A boss joins the hand crank of a trailer's jack to the top of the lifting screw. Its lower end is the datum and runs just above a fixed washer.

- The screw is 15.875 mm in diameter and stands 17.2 mm above the datum.
- A 5 mm spring pin, 24 mm long, goes across boss and screw 10 mm up. It must drive out for service.
- The crank is an 11.1 mm round rod, which enters at right angles to the screw above its end and is welded in.
- The hand may push with 200 N at 108 mm radius, which makes 21.6 N·m.
- Rain and mud; 1,000 a year.

Everything here is round or drilled, so I turn the boss from 23.8 mm S355 bar, 38 mm long. The diameter matches the 24 mm pin and leaves 3.9 mm of wall round the screw.

The 16 mm bore is blind and 18.2 mm deep, so the screw's end stays 1 mm off its bottom. The pin's hole crosses it 10 mm up. At 21.6 N·m the pin carries 21.6 / 0.0159 = 1.36 kN on each side, which is light for 5 mm.

The crank's hole is 11.5 mm and goes right through, 27 mm up. That leaves 3 mm of metal above the bore and 5 mm to the top, with about 6 mm on each side of the rod. The 3 mm needs a flat-bottomed bore: the point of a 118° drill would run 4.8 mm further and break into the crank's hole, so the bore is drilled short and finished with a flat cutter. The top edge is chamfered by 1 mm for the hand. Once the crank is welded in, the two are zinc plated together.

CAD program (CadQuery, mm):

```python
"""Crank boss."""

import cadquery as cq

edge_break = 1
jack_top = 520
cap_h = 7
spindle_hole = 16
spindle_z = 256
spindle_l = 292
end_float = 0.8
boss_d, boss_l, boss_pin_at, boss_pin, crank_at = 23.812, 38, 10, 5, 27
crank_hole = 11.5
boss_z = jack_top + cap_h + 3 + end_float
boss_depth = spindle_z + spindle_l - boss_z + 1

pin_hole = (
    cq.Workplane("XZ", origin=(0, 0, boss_pin_at))
    .circle(boss_pin / 2)
    .extrude(boss_d, both=True)
)
crank_bore = (
    cq.Workplane("YZ", origin=(0, 0, crank_at))
    .circle(crank_hole / 2)
    .extrude(boss_d, both=True)
)

result = (
    cq.Workplane("XY")
    .circle(boss_d / 2)
    .extrude(boss_l)
    .faces(">Z")
    .edges()
    .chamfer(edge_break)
    .faces("<Z")
    .workplane()
    .hole(spindle_hole, boss_depth)
    .cut(pin_hole)
    .cut(crank_bore)
)
```
